A folding chair's seat hangs between two crossing frames, and this is one of them. Measure along its diagonals from the crossing pins, upward positive. With the chair open they slope at 28.5°, and the seat rail must lie 108 mm above the crossing.

The partner frame and the right-hand legs are both 412 mm apart, front to rear, and lie in front of this frame on 1.6 mm washers. The legs pivot at -247 mm. Side braces attach at 96 mm on both diagonals, and a footrest lifter at 59 mm on the front one. All pins are 6 mm. The seat's sleeve has a 24 mm bore and is 316 mm long. Soft plugs reach 11 mm into the lower ends.

An 80 kg sitter pulls the rail with about 1,600 N, spread over the sleeve. At worst one diagonal takes 400 N upward at its lower pivot, 217 mm sideways from the crossing. Rain is normal. We build 20,000 a year.

The rail and both diagonals are one U, so the corners need no joints and the seat's sleeve can be threaded on from a free end. It is 22 × 2 mm 6061-T6 tube, bent soft to 60 mm radius, aged, drilled and anodised. At 22 mm it runs loosely in the 24 mm sleeve.

The rail's axis is 226 mm up the diagonal, since 226 × sin 28.5° gives the 108 mm asked for. The lower ends run 15 mm past their pivots, so the 11 mm plugs stop 0.9 mm short of the holes.

At the crossing, 400 N × 217 mm is 87 N m. Over 577 mm³ that is 150 MPa, and the hole costs little because it lies on the neutral axis. Taking the rail as merely hinged at its corners, 800 N × 127 mm gives 102 N m, or 176 MPa. Yield is 240. The front diagonal has one hole more, for the lifter.

The part in CadQuery (millimetres):

```python
"""Left cross frame."""

from math import hypot
import cadquery as cq

TUBE_D, BEND_R = 22, 60
TUBE_WALL = 2
TUBE_R = TUBE_D / 2
HOLE_D = 6.2
SIDE_X = 217
DEPTH = 412
PIVOT_Z = 285
CROSS_Z, OVERHANG = 403, 15
RAIL_AT, LINK_AT, LIFTER_AT = 226, 96, 59  # the side braces on both diagonals share one pivot axis, at LINK_AT
PIVOT_AT = -hypot(SIDE_X, CROSS_Z - PIVOT_Z)
END_AT = PIVOT_AT - OVERHANG
LEFT_CROSS_HOLES = ((PIVOT_AT, 0, LIFTER_AT, LINK_AT), (PIVOT_AT, 0, LINK_AT))


def drills(holes, y=0):
    """What the drill takes out of an upright tube."""
    return (
        cq.Workplane("XZ", origin=(0, y, 0))
        .pushPoints([(0, z) for z in holes])
        .circle(HOLE_D / 2)
        .extrude(TUBE_D, both=True)
    )


width = DEPTH
ends = END_AT
bow = RAIL_AT
holes = LEFT_CROSS_HOLES

path = (
    cq.Workplane("YZ")
    .moveTo(0, ends)
    .lineTo(0, bow - BEND_R)
    .tangentArcPoint((BEND_R, bow), relative=False)
    .lineTo(width - BEND_R, bow)
    .tangentArcPoint((width, bow - BEND_R), relative=False)
    .lineTo(width, ends)
)

tube = (
    cq.Workplane("XY", origin=(0, 0, ends))
    .circle(TUBE_R)
    .circle(TUBE_R - TUBE_WALL)
    .sweep(path)
    .cut(drills(holes[0]))
    .cut(drills(holes[1], width))
)

result = tube
```
